A robot's lid is a 2 mm steel sheet that carries customers' equipment. Three of these parts, set across it underneath, keep it from sagging. Heights are measured down from the lid's underside.

- The lid rests on a rim whose inner faces are 272 mm apart. Its screws clamp it there on spacer rings, in two rows 300 mm apart.
- A deck ledge lies 17 mm down and reaches 3 mm inward from the rim on each side. The lid must lift straight off.
- The parts are fixed to the lid for good and painted with it.
- Load: 400 N of equipment, which may stand on one part at mid-span, and three times that in a jolt.
- 300 a year.

In a jolt one rib may see 1,200 N at the middle of the 300 mm span between the spacer rings, which is 90 Nm. A flat bar 16 mm high would have little width to weld and could tip over. I fold a channel from 2 mm DC01 and weld its open side to the lid, so that the two make a closed box.

The channel is 40 mm wide and 16 mm high. With only the 40 mm of lid above it counted, the box has a second moment of 11,200 mm⁴, and the stress at its lower face is 90,000 x 9 / 11,200 = 72 MPa.

The height leaves 1 mm over the deck ledge. The length of 268 mm leaves 2 mm to the rim at each end, so the lid drops in without catching. Two folds and plain square ends are all it needs.

The model, in build123d:

```python
"""Lid rib. A channel welded under the lid, which carries the payload.

Drawn upside down: z = 0 is the lid's underside, and z points down from there.
"""

from build123d import *

sheet, bend_r = 2, 2
cross_w = 40
cross_h = 16
cross_line = [(cross_w / 2, 0), (cross_w / 2, cross_h), (-cross_w / 2, cross_h), (-cross_w / 2, 0)]
lid_screw_x = 150
rail_screw = 14
hatch_w = 2 * (lid_screw_x - rail_screw)
rib_l = hatch_w - 4


def folded(line, plane, t=sheet, r=bend_r):
    """The section of a folded sheet whose one face follows the line; the sheet lies to its left."""
    points = [Vector(p) for p in line]
    ways = [(b - a).normalized() for a, b in zip(points, points[1:])]
    lefts = [Vector(-w.Y, w.X) for w in ways]
    far = [p + (a + b) * (t / (1 + a.dot(b))) for p, a, b in zip(points, lefts[:1] + lefts, lefts + lefts[-1:])]
    with BuildSketch() as s:
        Polygon(*points, *reversed(far), align=None)
        for p, q, a, b in zip(points[1:], far[1:], ways, ways[1:]):
            outer, inner = (p, q) if a.cross(b).Z > 0 else (q, p)
            fillet(s.vertices().sort_by_distance(inner)[0], r)
            fillet(s.vertices().sort_by_distance(outer)[0], r + t)
    return plane * s.sketch


with BuildPart() as p:
    extrude(folded(cross_line, Plane.YZ), rib_l / 2, both=True)

result = p.part
```
